- Closes the inner end of a drone's removable right wing panel and seats it on the centre wing, whose end face is upright, at x -0.5. The panel rises outward at 2.5°.
- Datum: x outward from the joint, y aft of the leading edge, z up from the chord plane.
- Section: 400 mm chord, 52 mm thick, 2% camber. The 0.5 mm skins start at x 3, the foam filling at x 23.
- A level carbon joiner tube, 29.9 mm, passes at y 108, z 11.
- The panel's own 28 mm spar ends at x 2.5, at y 143, z 5.
- Two level 6 mm steel pins at y 45 and 275, z 4, reach out to x 20. Latches in the centre wing hold them lengthwise, and they are glued in with the panel latched on.
- A 10-way plug comes through the centre wing's window at y 180 to 218, z -4 to 20.
- Lift of 255 N acts 724 mm out. A second rib at x 194 shares the joiner, which leaves about 740 N here.
- 60 a year, outdoors.

This part has to join level bores to a panel tilted by 2.5° and pass 740 N from one tube to another. Bores at two angles, a curved outline and deep bosses in one piece suit printed PA12, which needs no tool.

The inner face is cut upright, so pressing it against the centre wing sets the dihedral. A flange with the wing's outline covers the skins' ends as far as y 378, and behind it a plate reaches 5 mm inside them as a gluing land.

One solid block from y 89 to 161 holds both tubes, so the force crosses the short way between them. The joiner bears over 22 mm: 740 N / (30 × 22 mm) is 1.1 MPa, low for nylon. The tube bores are 0.3 mm over size for glue. The pins get 14 mm bosses with 6.3 mm bores. These go 21 mm deep, because at 20 mm the latched pins bottom in them and hold the inner face 0.5 mm off the centre wing. The extra millimetre lets the face seat and leaves a 1 mm floor. A window of 82 × 25 mm lets the plug through with its wires.

The part in CadQuery (millimetres):

```python
"""Right root rib. It is drawn as the left one and mirrored at the end, so in the result outward is -x."""

import math
import cadquery as cq

SKIN = 0.5
BOND = 0.12
TUBE_FIT = 0.3  # room on the diameter for glue and for an unground carbon tube's scatter
CHORD = 400
DIHEDRAL = 2.5
OUTER = (1620, (0, 80), (CHORD, 206), (52, 27), 0.02)  # span, le, chord, thick, camber
SPAR_Y = 108
SPAR_Z = 11
SPAR_BORE = 30
JOINER_D = SPAR_BORE - 0.1
OUTER_SPAR_Y = 143
OUTER_SPAR_Z = 5
OUTER_SPAR_D = 28
ROOT_RIB_T = 8
ROOT_BOSS = 22
PIN_D = 6
PIN_Z = 4
PIN_SHANK = 20
BOOM_SADDLE_Y = (45, 275)


def steps(a, b, count):
    return [a + (b - a) * k / count for k in range(count + 1)]


def solve(f, a, b):
    rising = f(b) > f(a)
    for _ in range(40):
        a, b = (a, (a + b) / 2) if (f((a + b) / 2) > 0) == rising else ((a + b) / 2, b)
    return a


def station(panel, x):
    """The section's le, chord, thick and camber at x."""
    span, *tapers, camber = panel
    return (*(a + (b - a) * x / span for a, b in tapers), camber)


def foil_point(foil, u, side, inset=0.0):
    """(y, z) on the upper (side 1) or lower surface of a four-digit section, at u squared of its chord, moved inward by inset."""
    le, chord, thick, camber = foil

    def on(u):
        s = u * u
        half = 5 * thick * (0.2969 * u - 0.126 * s - 0.3516 * s**2 + 0.2843 * s**3 - 0.1036 * s**4) + 0.4 * s
        return le + s * chord, side * half + 4.9 * camber * chord * s * (1 - s) * (1 - 0.4 * s)
    (y, z), (y0, z0), (y1, z1) = on(u), on(u - 1e-5), on(u + 1e-5)
    k = side * inset / math.hypot(y1 - y0, z1 - z0)
    return y + k * (z1 - z0), z - k * (y1 - y0)


def foil_u(foil, y, side, inset=0.0):
    return solve(lambda u: foil_point(foil, u, side, inset)[0] - y, 0, 1.2)


def foil_wire(foil, x, inset, end):
    """The whole section at x, cut off square at y = end."""
    upper, lower = (
        [foil_point(foil, u, side, inset) for u in steps(0, foil_u(foil, end, side, inset), 18)]
        for side in (1, -1)
    )
    knots = steps(0, 1, 18)
    return (
        cq.Workplane("YZ", origin=(x, 0, 0))
        .spline(upper[::-1], parameters=knots)
        .spline(lower, parameters=knots)
        .close()
        .val()
    )


def panel_body(panel, x0, x1, inset=0.0, end=372):
    wires = [foil_wire(station(panel, x), x, inset, end) for x in (x0, x1)]
    return cq.Workplane(obj=cq.Solid.makeLoft(wires, True))


# the centre wing's upright root plane, seen from the outer panel: local x is y, local y is up
TILT = math.radians(DIHEDRAL)
LEVEL = cq.Plane(origin=(0, 0, 0), xDir=(0, 1, 0), normal=(math.cos(TILT), 0, -math.sin(TILT)))


def make_left_root_rib():
    """Its face stands upright against the centre wing, and so sets the dihedral."""
    pins = [(y, PIN_Z) for y in BOOM_SADDLE_Y]
    bosses = cq.Workplane(LEVEL).workplane(offset=2).pushPoints(pins).circle(7).extrude(ROOT_BOSS - 2)
    # deeper than the pin, so that the face seats first
    pin_bores = (
        cq.Workplane(LEVEL).workplane(offset=-5)
        .pushPoints(pins).circle((PIN_D + 0.3) / 2).extrude(PIN_SHANK + 6)
    )

    # one block round the joiner and the spar's end
    y0, y1 = SPAR_Y - 19, OUTER_SPAR_Y + 18
    spar_block = panel_body(OUTER, 4, ROOT_BOSS, SKIN + 0.5).intersect(
        cq.Workplane("XY", origin=(0, (y0 + y1) / 2, 0)).box(100, y1 - y0, 100)
    )

    inboard = cq.Workplane(LEVEL).rect(1000, 200).extrude(-20)
    joiner_bore = (
        cq.Workplane(LEVEL).workplane(offset=-5)
        .center(SPAR_Y, SPAR_Z).circle((JOINER_D + TUBE_FIT) / 2).extrude(35)
    )
    spar_bore = (
        cq.Workplane("YZ", origin=(2.5, OUTER_SPAR_Y, OUTER_SPAR_Z))
        .circle((OUTER_SPAR_D + TUBE_FIT) / 2).extrude(27.5)
    )
    # the wing's plug passes here
    plug_window = (
        cq.Workplane("YZ", origin=(0, 209, 6.5))
        .rect(82, 25).extrude(20, both=True)
        .edges("|X").fillet(8)
    )

    return (
        panel_body(OUTER, -3, 3 - BOND, end=378)
        .union(panel_body(OUTER, 2, ROOT_RIB_T, SKIN + BOND))
        .union(bosses)
        .cut(pin_bores)
        .union(spar_block)
        .cut(inboard)
        .cut(joiner_bore)
        .cut(spar_bore)
        .cut(plug_window)
    )


result = make_left_root_rib().mirror("YZ")
```
